This part closes one end of an instrument's body, under the deck on which wafers are handled. Sizes are in mm from the body's centre, x outward through this end, z up from the mounting face.

- The base's top is at z 10 and its edge at x 85. The deck's underside is at z 110.
- Two side plates have their outer faces at y ±75.5 and end at x 52. Each has M3 threads at x 45, z 38 and 86.
- Mounting bolts at x 75, y ±75, with 17 mm washers on the base, must stay free outside the part.
- Inside, an earthing strip lies on the base and reaches x 79, within 4 of the middle.
- About 8 W of heat must get out, and air must get in, well below the wafer at z 165.
- The only load is handling. 60 a year, without special tooling.

The strip inside reaches x 79 and the base ends at 85, so the flat face runs from 82 to 83.5. Straight sides from there would cover the mounting bolts. Two 45 degree slants cut the corners off and pass 9.1 mm from each bolt's axis; the washer needs 8.5.

That gives one sheet with four 45 degree bends, laser-cut and bent with standard tools. 5052 at 1.5 mm takes the 1.5 mm inside radius, where 6061-T6 could crack. The end flanges lap the side plates by 14 mm, and their 3.6 mm holes give the M3 screws some play.

The height is 99.4 mm, which leaves 0.3 to base and deck. Eleven upright slots, 3 x 22 mm, open about 700 mm² between z 19 and 41, far under the wafer and with the deck in between.

CAD program (CadQuery, mm):

```python
"""Front cover. Drawn toward +x. Its vents let the body breathe low down, far under the wafer."""

import math
import cadquery as cq

BASE_T = 10
SUPPORT_PITCH = 139
SUPPORT_T = 12
SUPPORT_H = 100
SHEET_T, BEND_R = 1.5, 1.5
COVER_GAP = 0.3  # to base and deck
COVER_Y = (SUPPORT_PITCH + SUPPORT_T) / 2  # inner faces from here on
COVER_CORNER = 135  # x + y on the slanted faces, which leave the mounting bolts free
COVER_END_X = 38
FRONT_X = 82
COVER_SCREW_X, COVER_HOLE = 45, 3.6
COVER_SCREW_Z = (38, 86)
VENT_L, VENT_W, VENT_PITCH, VENT_COUNT, VENT_Z = 22, 3, 7, 11, 30


def cover_outline(face_x, out):
    """The filled shape of a cover, out beyond its inner faces."""
    x, y, corner = face_x + out, COVER_Y + out, COVER_CORNER + out * math.sqrt(2)
    half = [(x, corner - x), (corner - y, y), (COVER_END_X, y)]
    return (
        cq.Workplane("XY", origin=(0, 0, BASE_T + COVER_GAP))
        .polyline([(u, -v) for u, v in reversed(half)] + half)
        .close()
        .extrude(SUPPORT_H - 2 * COVER_GAP)
        .edges("|Z and (not <X)")
        .fillet(BEND_R + out)
    )


def cover_sheet(face_x):
    """A cover's sheet: a flat face, two slants, and a flange on each side support."""
    return cover_outline(face_x, SHEET_T).cut(cover_outline(face_x, 0))


screw_holes = (
    cq.Workplane("XZ")
    .pushPoints([(COVER_SCREW_X, z) for z in COVER_SCREW_Z])
    .circle(COVER_HOLE / 2)
    .extrude(COVER_Y + SHEET_T, both=True)
)

vents = (
    cq.Workplane("YZ", origin=(FRONT_X, 0, VENT_Z))
    .rarray(VENT_PITCH, 1, VENT_COUNT, 1)
    .slot2D(VENT_L, VENT_W, 90)
    .extrude(SHEET_T)
)

result = cover_sheet(FRONT_X).cut(screw_holes).cut(vents)
```
